This ring holds the magnets of a drone motor's rotor and closes their magnetic circuit. Heights are from the magnets' lower ends.

- Fourteen magnets, 6.5 mm wide and 15 mm high, are glued inside, with their backs at radius 22.07. Neighbours have opposite poles, and each sends about 0.91 T through its face.
- A 44.25 mm aluminium spigot presses in from above and reaches down to 13.5, the last 1.5 mm as fingers between the magnets. Its shoulder rests on the ring at 17.
- At 21,840 rpm each magnet pushes outward with 104 N.
- Fixed cables pass below, up to -4.5. The rotor may be 55 mm across at most.
- Outdoor air, dry, with dust.
- 10,000 a year.

The ring is a magnetic part first, so it is steel: S355, turned and bored from tube in one holding.

Half of each magnet's flux runs along the wall to the next magnet. With 1.9 mm that is 0.91 × 6.5 / (2 × 1.9) = 1.56 T, which the steel carries; 1.2 mm would need 2.5 T. Strength asks for far less. The fourteen magnets put about 230 N of hoop tension into a 35 mm² section, under 7 MPa, and the ring's own mass adds about 22.

The 44.2 mm bore gives the spigot 0.05 mm of interference and the magnets a 0.03 mm glue line. The ring is 18.5 mm long and reaches 1.5 mm below the magnets. Both ends of the bore and the lower outer edge have 0.3 mm chamfers; the upper outer edge stays square where it meets the shoulder. Black paint protects the steel, with the glued and pressed seats masked.

CAD program (build123d, mm):

```python
"""Flux ring. The magnets' lower ends are at z = 13."""

from build123d import *

BELL_D = 48
RING_WALL = 1.9  # carries half a pole's flux at under 1.7 T
RING_BORE = BELL_D - 2 * RING_WALL
RING_Z = 11.5
RING_TOP = 30
RING_CHAMFER = 0.3

with BuildPart() as flux_ring:
    with BuildSketch(Plane.XY.offset(RING_Z)):
        Circle(BELL_D / 2)
        Circle(RING_BORE / 2, mode=Mode.SUBTRACT)
    extrude(amount=RING_TOP - RING_Z)
    circles = flux_ring.edges().filter_by(GeomType.CIRCLE).group_by(SortBy.RADIUS)
    chamfer([*circles[0], circles[1].sort_by(Axis.Z)[0]], RING_CHAMFER)

result = flux_ring.part
```
